A slim relay plugs into a bay in a 6.2 mm wide socket. Design the lever that keeps it there, ejects it and carries a 6 mm marker tag. Datum: pivot axis; "ahead" is toward the user, "along" toward the bay.

- Pivot holes 2.1 mm in both side walls, which stand 4.9 mm apart.
- Bay: starts 4.1 along; floor 5.0 behind; seated relay's top 10.0 ahead.
- Floor opening for lifting: 13.5 to 16.1 along, only in the 2.35 mm next to one side wall.
- Tower walls, which stop the swing: inner faces 2.8 before and 3.3 along. The one before ends 9.3 ahead; a post on it, from 2.7 behind to 0.1 ahead, reaches to 1.4 before the pivot. The tower's top is rounded to a radius of 11.0 about the pivot.
- Insulating ribs, 7.6 to 8.5 and 12.7 to 13.5 along, leave only the 1.2 mm next to the same side wall; the relay's contacts beside them leave 2.6 mm.
- A fixed bump 9.8 to 11.5 behind, 0.5 to 3.8 before the pivot, is there to latch on.
- Thumb push up to 25 N, 15 mm ahead. Lift at least 2 mm.
- Neighbours at 6.2 mm pitch; -40 to 70 °C; 500,000 a year.

One moulding does all three jobs, since its whole profile can be drawn along the pivot without undercuts. The head is 5.9 mm wide to clear its neighbours, and its tag channel narrows to 5.8 mm at the mouth.

The lip reaches 1 mm into the bay, 0.15 mm above the relay. The toe rests 0.7 mm under the bay's floor, so the lip starts to swing away before the relay moves. A 12° swing then brings the toe 2.4 mm above the floor.

Over the ribs the arm is only 0.95 mm thick, but about 6 mm deep where it thins. The weakest section is beside the detent finger's slot, 2.1 x 3.8 mm. A 25 N push puts about 26 N on the toe, and 26 × 10.6 / 5.0 mm³ = 55 MPa. That is too much for moist unfilled PA6, so the lever is PA6-GF30 V0.

The finger is 7.3 mm long, tapers from 1.5 to 0.7 mm, and snaps over the bump with a round nose.

CAD program (build123d, mm):

```python
"""Lever. X runs ahead from the socket's rail face and Y along from its end, so the brief's datum, the pivot axis, stands at PIVOT.
Z runs along that axis from one side of the socket; the ribs leave their gap next to the side wall at the high end of Z."""

from build123d import *

WIDTH = 6.2
LENGTH = 96
SKIN = 0.65
WALL = 0.8
DRAFT = 0.5
SEAM = 0.05
PLAY = 0.1
MID, RIM = WIDTH / 2, WIDTH - SKIN
EDGE = 0.1
BAY_X = 51.5
BAY_Y = (34.9, 63.3)
TOWER_X = 67.5
PIVOT = (56.5, 30.8)
PIVOT_D = 2.1
SWING = 12
TOWER_R = TOWER_X - PIVOT[0]
TOE_Z = 3.2
TOE_PLAY = 0.15
LEVER_W, ARM_Z, KNEE = WIDTH - 0.3, (4.5, RIM - PLAY), 7.45  # beyond its knee the arm is thin, to pass over the ribs between the poles
FINGER_X, FINGER_Y, FINGER_T, FINGER_GAP, NOSE, NOSE_R = (44.9, 44.3), (28, 35.3), (0.7, 1.5), 1.55, 0.85, 0.4
LEVER_HEAD = [(66.8, 25.8), (72.2, 25.8), (72.2, 26.5), (71, 27.4), (69.2, 27.2), (69.2, 33.4), (70.7, 33.2), (72, 33.9),
              (72, 35.6), (72.5, 35.8), (72.5, 36.5), (71, 36.5), (71, 35.1), (66.8, 35.1)]
LIP_X, LIP_Y = BAY_X + 15.15, BAY_Y[0] + 1  # the lip lies 0.15 over the seated relay
LEVER_LIP, LEVER_LIP_W = [(LIP_X, 34.6), (LIP_X, LIP_Y), (67.5, 36.1), (68, 36.1), (68.8, 34.6)], 4.4
STEM_Y = (30, BAY_Y[0] - WALL - SEAM)  # the faces that meet the tower's walls, open and shut
LEVER_STEM = [(68.4, 27.2), (67.2, 27.2), (66.7, 29.6), (66.4, STEM_Y[0]), (62, STEM_Y[0]), (57, 29.6), (53.5, 29.6), (52, 28.9), (48, 28.9), (47.2, 30.6),
              (47.2, 31.6), (50.5, 32.2), (56, 32.9), (64.5, STEM_Y[1]), (68.4, STEM_Y[1])]
ARM_X, ELBOW, ANKLE, ELBOW_R = FINGER_X[1] + FINGER_GAP, (50.1, 32.4), (47.7, 43.2), 2
ARM_BACK = FINGER_X[1] - FINGER_T[1]
LEVER_ARM = [(54, 29.8), (47.4, 29.8), (ARM_X, 32.6), (ARM_X, FINGER_Y[1]), *zip(FINGER_X[::-1], FINGER_Y[::-1]), (FINGER_X[0] - FINGER_T[0], FINGER_Y[0]),
             (ARM_BACK, FINGER_Y[1]), (ARM_BACK, 38), (44.6, 44.4), (49.9, 45.7), (50.1, 44.5), (49.2, 44.2), ANKLE, ELBOW, (54, ELBOW[1])]
TOE_R, TOE_SUNK, LEVER_PARTING = 0.8, 0.7, 5
TOE_AT = (BAY_X - TOE_SUNK - TOE_R, 45.2)


def outline(points, mode=Mode.ADD):
    turn = sum(a[0] * b[1] - a[1] * b[0] for a, b in zip(points, points[1:] + points[:1]))
    Polygon(*(points if turn > 0 else points[::-1]), align=None, mode=mode)


def drafted(sketch, start, end):
    """The sketch, true to size at height start and narrowing toward end."""
    plane = Plane((0, 0, start), z_dir=(0, 0, end - start))
    prisms = []
    for face in sketch.faces():
        with BuildPart() as prism:
            extrude(Pos(Z=start) * face, abs(end - start), dir=plane.z_dir)
            draft([f for f in prism.faces() if abs(f.normal_at().Z) < 0.5], plane, DRAFT)
        prisms.append(prism.part)
    return prisms


with BuildSketch() as head:  # channel for a marker tag, and the thumb lip
    outline(LEVER_HEAD)
    fillet(head.vertices().group_by(Axis.Y)[-1] + head.vertices().group_by(Axis.X)[1], 0.5)
    with Locations(PIVOT):
        Circle(TOWER_R + 2 * PLAY, mode=Mode.SUBTRACT)
with BuildSketch() as lip:
    outline(LEVER_LIP)
    with Locations(PIVOT):
        Circle(TOWER_R + 2 * PLAY, mode=Mode.SUBTRACT)
with BuildSketch() as stem:
    outline(LEVER_STEM)
with BuildSketch() as arm:  # ejector with its toe, and the detent finger
    outline(LEVER_ARM)
    fillet(arm.vertices().sort_by_distance(ELBOW)[0], ELBOW_R)
    fillet(arm.vertices().sort_by_distance(ANKLE)[0], TOE_R)
    fillet(arm.vertices().sort_by_distance((ARM_X, FINGER_Y[1]))[:2], FINGER_GAP / 2 - SEAM)
    with Locations(TOE_AT):
        Circle(TOE_R)
    with Locations((FINGER_X[0] + (NOSE - FINGER_T[0]) / 2, FINGER_Y[0])):
        SlotOverall(NOSE + FINGER_T[0], 2 * NOSE_R)
with BuildSketch() as knee_and_toe:
    add(arm.sketch)
    with Locations(PIVOT):
        Rectangle(LENGTH, 2 * KNEE, SWING, mode=Mode.INTERSECT)
    with Locations(TOE_AT):
        Circle(TOE_R)
with BuildPart() as lever:
    with Locations((*PIVOT, MID)):
        Cylinder(PIVOT_D / 2 - PLAY, LEVER_W + PLAY)
    chamfer(lever.edges().filter_by(GeomType.CIRCLE), EDGE)
    for sketch, width in ((head, LEVER_W), (lip, LEVER_LIP_W), (stem, RIM - SKIN - 2 * PLAY)):
        add(drafted(sketch.sketch, LEVER_PARTING, MID - width / 2) + drafted(sketch.sketch, LEVER_PARTING, MID + width / 2))
    for sketch, z in ((arm, ARM_Z[0]), (knee_and_toe, TOE_Z + TOE_PLAY)):
        extrude(Pos(Z=z) * sketch.sketch, ARM_Z[1] - z)

result = lever.part
```
